- Two of these, opposite each other, sweep the gas round a vacuum pump's first stage.
- Each slides in a steel rotor's slot: 8 mm wide, radial, its floor 9.5 mm from the shaft axis. The rotor's radius is 29.96 mm.
- The tip rubs on an iron bore of 70 mm, centred 5 mm below the shaft axis, so the wall lies 30 to 40 mm from that axis. Iron plates 60 mm apart close the ends.
- Two springs, 4.2 mm across and 48 mm long at work, push both vanes apart, 15 mm either side of mid-length. A loose pin, 3 × 45 mm, lies in each.
- At least half the height stays in the slot.
- 1,440 rpm, with up to 0.13 N/mm² across the vane.
- Thin oil film, some water vapour, 20 to 80 °C.
- 6,000 a year.

The tip rubs at π × 70 mm × 24 turns a second = 5.3 m/s on a thin film. Phenolic laminate is light and runs on iron without scoring it. It is milled from sheet.

At the top of the bore the slot offers 30 − 9.5 = 20.5 mm, so the vane is 20 mm high. At the bottom 10 mm stands out and half stays guided. There the gas bends it with 0.13 × 60 × 10² ÷ 2 = 390 N·mm; on 629 mm³ that is 0.6 MPa.

The tip has a 10 mm radius. As the bore is off centre, contact wanders 2 mm to either side, well inside the 7.94 mm thickness, so no corner scrapes.

Tips 70 mm apart less 48 mm of spring leave 11 mm a vane, hence pockets 9 mm deep. They end below the slot's mouth, where the bending is greatest. The length is 59.84 mm: I allow 0.08 mm for growing more than the iron, which leaves 0.04 mm at each end when hot.

The model, in build123d:

```python
"""First vane. It stands on its back at z = 0, not on the shaft axis, with its tip up; x runs along the shaft from mid-length."""

from math import sqrt
from build123d import *

FIRST_L = 60
SECOND_L = 20
VANE_T = 7.94
VANE_H = 20
VANE_TIP_R = 10
VANE_L = {FIRST_L: 59.84, SECOND_L: 19.92}  # hot laminate grows 0.08 and 0.03 more than the iron
POCKET_D = 4.5
POCKET_DEPTH = 9
SPRING_PITCH = 30
ABOVE = (Align.CENTER, Align.CENTER, Align.MIN)
BELOW = (Align.CENTER, Align.CENTER, Align.MAX)


def bore(plane, spots, d, depth):
    """Holes that go in against the plane's normal, or along it if depth is negative."""
    with Locations(plane), Locations(*spots):
        Cylinder(d / 2, abs(depth), align=BELOW if depth > 0 else ABOVE, mode=Mode.SUBTRACT)


def spring_places(length):
    return [length / 2 + k * SPRING_PITCH / 2 for k in ((-1, 1) if length == FIRST_L else (0,))]


length = FIRST_L

shoulder = VANE_H - VANE_TIP_R + sqrt(VANE_TIP_R**2 - VANE_T**2 / 4)
with BuildPart() as part:
    with BuildSketch(Plane.YZ):
        with BuildLine():
            Polyline((-VANE_T / 2, shoulder), (-VANE_T / 2, 0), (VANE_T / 2, 0), (VANE_T / 2, shoulder))
            ThreePointArc((VANE_T / 2, shoulder), (0, VANE_H), (-VANE_T / 2, shoulder))
        make_face()
    extrude(amount=VANE_L[length] / 2, both=True)
    bore(Plane.XY, [(x - length / 2, 0) for x in spring_places(length)], POCKET_D, -POCKET_DEPTH)

result = part.part
```
